- Surrounds and holds one lens in a pair of round eyeglasses; the lens must come out and go back without heat.
- Datum: lens centre, x toward the temple, y up. The tip of the lens bevel follows 23 mm arcs about (3, 2.7), (-3, 2) and (-0.2, -3), joined by tangent 30 mm arcs.
- The lens is 1.5 mm thick, with a 120 degree V bevel 0.3 to 0.6 mm high. It is edged 0.03 mm over in radius, for grip.
- Two screwed blocks on the nose side, at y = -4.6, can pull two ends together with up to 85 N. Their faces must meet first.
- Bridge and end piece lap over the front and the outer side, at y = 5 and 6.3. The nose-pad arm is joined to the outer side, at y = 0.8.
- Width from the front: at most 1.5 mm.
- The shop's benders take only plain round or flat wire.
- 40,000 a year, for both eyes.

The rim has to open for the lens and close again each time, so it is 301 spring wire with one split, at y = -4.6 where the blocks sit. The split is 0.02 mm wide, which lets the blocks butt before the wire ends touch.

The section is 1.0 mm wide and 2.0 mm deep. A 120 degree groove cut to mid-width is 0.5 mm deep and 1.73 mm wide at its mouth, so 2.0 mm leaves a narrow lip on each side. The 0.25 mm edge rounding brings the usable depth to 0.48 mm, which takes all but 0.1 mm of the bevel where it is highest.

Grooved wire won't go through the benders. Flat wire is wound first, in tangent arcs, and a dovetail cutter then takes one flank of the groove from each side. The section is symmetric front to back, so the same rim turned over serves the other eye.

The part in FreeCAD (millimetres):

```python
"""Rim."""

from math import degrees, radians, sqrt, tan

import FreeCAD as App
import Part
from FreeCAD import Vector

LENS_W = 52
LOBES, LOBE_R, FLANK_R = [(3, 2.7), (-3, 2), (-0.2, -3)], 23, 30
BEVEL = 120  # the standard V bevel of edged spectacle lenses, in a groove 0.5 deep
RIM_W, RIM_EDGE, SPLIT_DROP, SPLIT_GAP = 1, 0.25, 4.8, 0.02
RIM_D = 2


def flank(a, b):
    """The start, centre and end of the flank arc that joins the lobes around a and b."""
    a, b = Vector(*a, 0), Vector(*b, 0)
    chord, radius = b - a, FLANK_R - LOBE_R
    inward = Vector(0, 0, 1).cross(chord).normalize()
    center = (a + b) * 0.5 + inward * sqrt(radius**2 - (chord.Length / 2) ** 2)
    start = center + (a - center).normalize() * FLANK_R
    end = center + (b - center).normalize() * FLANK_R
    return start, center, end


TOP, NOSE, TEMPLE = [flank(a, b) for a, b in zip(LOBES, LOBES[1:] + LOBES[:1])]


def nose_side(height):
    """The place in the root of the groove nearest to a point beside the nose at this height: x toward the nose, y forward, z up along the rim."""
    beside = Vector(-LENS_W / 2, height, 0)
    at = NOSE[1] + (beside - NOSE[1]).normalize() * FLANK_R
    toward, forward = beside - at, Vector(0, 0, 1)
    return App.Placement(at, App.Rotation(toward, forward, toward.cross(forward)))


SPLIT = nose_side(-SPLIT_DROP)


def rim_line():
    """The lens shape on the ridge of its bevel, from below the split all round to above it: the start, centre and end of each arc."""
    start, end = [
        NOSE[1] + (SPLIT.multVec(Vector(0, 0, z)) - NOSE[1]).normalize() * FLANK_R
        for z in (-SPLIT_GAP / 2, SPLIT_GAP / 2)
    ]
    upper_temple, upper_nose, lower = [Vector(*lobe, 0) for lobe in LOBES]
    return [
        (start, NOSE[1], NOSE[2]),
        (NOSE[2], lower, TEMPLE[0]),
        TEMPLE,
        (TEMPLE[2], upper_temple, TOP[0]),
        TOP,
        (TOP[2], upper_nose, NOSE[0]),
        (NOSE[0], NOSE[1], end),
    ]


def rounding(start, center, end):
    """The rounded edge of the section around center, from start to end."""
    middle = center + (start + end - center * 2).normalize() * RIM_EDGE
    return Part.Arc(start, middle, end).toShape()


# The bender takes no grooved eye wire, so the groove is cut after winding
line, half = rim_line(), RIM_W * tan(radians(BEVEL / 2))
x, y = RIM_W / 2 - RIM_EDGE, RIM_D / 2 - RIM_EDGE

# The sides of the groove run out in the rounded inner edges
corner, side = Vector(x, y, 0), Vector(RIM_W, half, 0).normalize()
along = corner.dot(side)
lip = side * (along + sqrt(along**2 - corner.dot(corner) + RIM_EDGE**2))
root, low_lip = Vector(0, 0, 0), Vector(lip.x, -lip.y, 0)

section = Part.Wire([
    Part.makeLine(root, lip),
    rounding(lip, corner, Vector(x, RIM_D / 2, 0)),
    Part.makeLine(Vector(x, RIM_D / 2, 0), Vector(-x, RIM_D / 2, 0)),
    rounding(Vector(-x, RIM_D / 2, 0), Vector(-x, y, 0), Vector(-RIM_W / 2, y, 0)),
    Part.makeLine(Vector(-RIM_W / 2, y, 0), Vector(-RIM_W / 2, -y, 0)),
    rounding(Vector(-RIM_W / 2, -y, 0), Vector(-x, -y, 0), Vector(-x, -RIM_D / 2, 0)),
    Part.makeLine(Vector(-x, -RIM_D / 2, 0), Vector(x, -RIM_D / 2, 0)),
    rounding(Vector(x, -RIM_D / 2, 0), Vector(x, -y, 0), low_lip),
    Part.makeLine(low_lip, root),
])


def section_at(point, center):
    """The section at a point of the rim line, with its groove toward center."""
    inward, forward = center - point, Vector(0, 0, 1)
    placed = section.copy()
    placed.Placement = App.Placement(
        point, App.Rotation(inward, forward, inward.cross(forward))
    )
    return placed


faces = [
    Part.Face(section_at(line[0][0], line[0][1])),
    Part.Face(section_at(line[-1][2], line[-1][1])),
]
for start, center, end in line:
    angle = degrees((start - center).getAngle(end - center))
    faces += section_at(start, center).revolve(center, Vector(0, 0, 1), angle).Faces

result = Part.makeSolid(Part.Shell(faces)).removeSplitter()
Part.show(result)
```
